Job: hold a servo screwdriver by its front face and tie it to a vertical carriage behind it.

From the bit's axis, y to the rear, z up from the driver's face: the driver is 55 mm square, with a 30 mm pilot that projects 3 mm downward and M4 threads 7.5 deep on a 42 mm square. An 8 mm shaft passes down through the middle. The carriage's underside is also at z 0, between y 29 and y 45. It has M4 threads at x ±21, y 37, and two 3 mm dowels at x ±15, y 37 that stand 7 mm out of it.

The bit pushes back with 50 N and twists with 1.8 N m. It must stay on the axis of a fixed nose below, also after the driver has been changed. Screws are driven from below. We make 200 machines a year.

Both mounting faces are at the same height, so a flat plate joins them: 55 mm wide, 72.5 deep and 10 thick, milled from 6061 in two set-ups.

A through bore of 30.1 mm centres the driver's pilot and lets the shaft pass. Four countersunk M4 x 16 screws hold the driver and reach 6 mm into its 7.5 mm threads. Two M4 cap screws behind them hold the plate to the carriage.

Those screws have clearance, so the dowels give the position. The right one enters a reamed hole, the left one a slot 1 mm longer than the pin that points at the hole. If the screws slip, the dowels take 1.8 N m over 30 mm, 60 N each.

In bending, 50 N x 29 mm at the carriage's edge over 917 mm³ is 1.6 MPa. The thickness serves stiffness and the full hold of the dowels.

The model, in build123d:

```python
"""Driver flange."""

from collections import namedtuple
from build123d import *

UP = (0, 0, 1)
DOWN = (0, 0, -1)
RIGHT = (1, 0, 0)
REAR = (0, 1, 0)
CUT = Mode.SUBTRACT
CLEARANCE = {3: 3.4, 4: 4.5, 5: 5.5, 6: 6.6, 8: 9}
COUNTERBORE = {3: 6, 4: 8, 5: 9.5, 6: 11}
dowel_float = 0.5
Screws = namedtuple("Screws", "head d length places")
Dowels = namedtuple("Dowels", "d length seat places")


def frame(origin, x=RIGHT, z=UP):
    return Plane(origin, x_dir=x, z_dir=z).location


def aimed(point, way):
    """The place at a point whose z axis runs along way."""
    return frame(point, REAR if abs(way[0]) > 0.5 else RIGHT if way[0] == 0 else Vector(REAR).cross(Vector(way)), way)


def screws(head, d, length, frames, points, way=UP):
    """A pattern of like screws: the points under their heads in each frame, and the way that the heads face."""
    return Screws(head, d, length, [f * aimed(p, way) for f in (frames if isinstance(frames, list) else [frames]) for p in points])


def dowels(d, length, seat, frames, points, way=UP):
    """Dowel pins ISO 2338: the points where they stand on a joint face, and the way that they stand out of the piece in which they sit so deep."""
    return Dowels(d, length, seat, screws("pin", d, length, frames, points, way).places)


def grid(xs, ys, zs):
    return [(x, y, z) for x in xs for y in ys for z in zs]


def pair(half, middle=0):
    return (middle - half, middle + half)


Guide = namedtuple("Guide", "w h pitch seat block_w block_h block_len holes depth")
MGN12 = Guide(12, 8, 25, 3.5, 27, 13, 35, (15, 20), 3.5)
seat_t = 6
x_pose = -11
z_back_y = 596
z_leg_len = 50
slide_t = 12
slide_y = z_back_y - seat_t - z_leg_len - slide_t
plate_t = 8
plate_y = slide_y - plate_t
bit_y = 462
driver_w = 55
driver_z = 430
driver_holes = 42
driver_pilot = 30
bracket_t = 10
bracket_back_t = 16
driver_at = Pos(x_pose, bit_y, driver_z)
bracket_rear = plate_y - MGN12.block_h - bit_y
driver_screws = screws("sunk", 4, 16, driver_at, grid(pair(driver_holes / 2), pair(driver_holes / 2), [-bracket_t]), DOWN)
flange_screws = screws("cap", 4, 20, driver_at, grid(pair(21), [bracket_rear - bracket_back_t / 2], [-bracket_t]), DOWN)
flange_dowels = dowels(3, 12, 5, driver_at, grid(pair(15), [bracket_rear - bracket_back_t / 2], [0]), DOWN)


def shape(points, holes=()):
    """A sketch inside these corners; a third number rounds that corner."""
    with BuildSketch() as sketch:
        with BuildLine():
            Polyline(*(p[:2] for p in points), close=True)
        make_face()
        for x, y, r in (p for p in points if len(p) > 2):
            fillet(sketch.vertices().sort_by_distance((x, y, 0))[0], r)
        for hole in holes:
            add(shape(hole), mode=CUT)
    return sketch.sketch


def oblong(xs, ys, r=0):
    return [(x, y, r) if r else (x, y) for x, y in ((xs[0], ys[0]), (xs[1], ys[0]), (xs[1], ys[1]), (xs[0], ys[1]))]


def prism(outline, axis, span, mode=Mode.ADD, holes=()):
    """Extrudes an outline over a span of that axis. The outline is (y, z) along x, (x, z) along y, (x, y) along z."""
    plane = {"x": Plane.YZ.offset(span[0]), "y": Plane.XZ.offset(-span[0]), "z": Plane.XY.offset(span[0])}[axis]
    extrude(plane * shape(outline, holes), amount=span[1] - span[0], dir={"x": RIGHT, "y": REAR, "z": UP}[axis], mode=mode)


def barrel(d, length, *points, way=UP, mode=Mode.ADD):
    """A cylinder that starts at each point and runs along way."""
    with Locations(*(aimed(p, way) for p in points or [(0, 0, 0)])):
        Cylinder(d / 2, length, align=(Align.CENTER, Align.CENTER, Align.MIN), mode=mode)


def revolved(profile, places=None, mode=Mode.ADD):
    """Revolves (radius, z) about the z axis of each place."""
    solid = Solid.revolve((Plane.XZ * shape(profile)).face(), 360, Axis.Z)
    with Locations(*(places or [Location()])):
        add(solid, mode=mode)


def seen_from(origin, places):
    return [origin.inverse() * p for p in places]


def clearance(origin, *patterns, sunk=0):
    """Clearance holes for these screws in the piece that stands at origin: countersunk for sunk heads, or counterbored so deep."""
    for head, d, length, places in patterns:
        r, wide = CLEARANCE[d] / 2, d + 0.25 if head == "button" else COUNTERBORE.get(d, 0) / 2
        mouth = [(1.12 * d, 0), (r, r - 1.12 * d)] if head == "sunk" else [(wide, sunk), (wide, 0), (r, 0)] if sunk else [(r, 0)]
        revolved([(0, sunk), *mouth, (r, -length), (0, -length)], seen_from(origin, places), CUT)


def bores(origin, places, d, span):
    """Plain holes along the z axis of each place."""
    revolved(oblong((0, d / 2), span), seen_from(origin, places), CUT)


def dowel_slot_and_hole(origin, pattern, span):
    """Where a piece slips over a pair of dowels: a reamed hole places it, and a slot as wide as the pin, which points at that hole, keeps it from turning."""
    first, second = seen_from(origin, pattern.places)
    plane = Plane(first.position, x_dir=second.position - first.position, z_dir=Plane(first).z_dir)
    with BuildSketch() as sketch:
        SlotOverall(pattern.d + 2 * dowel_float, pattern.d)
    extrude(plane.offset(span[0]) * sketch.sketch, amount=span[1] - span[0], dir=plane.z_dir, mode=CUT)
    bores(origin, pattern.places[1:], pattern.d, span)


with BuildPart() as part:
    prism(oblong(pair(driver_w / 2), (-driver_w / 2, bracket_rear), 2), "z", (-bracket_t, 0))
    barrel(driver_pilot + 0.1, bracket_t, way=DOWN, mode=CUT)
    clearance(driver_at, driver_screws, flange_screws)
    dowel_slot_and_hole(driver_at, flange_dowels, (0, bracket_t))

result = part.part
```
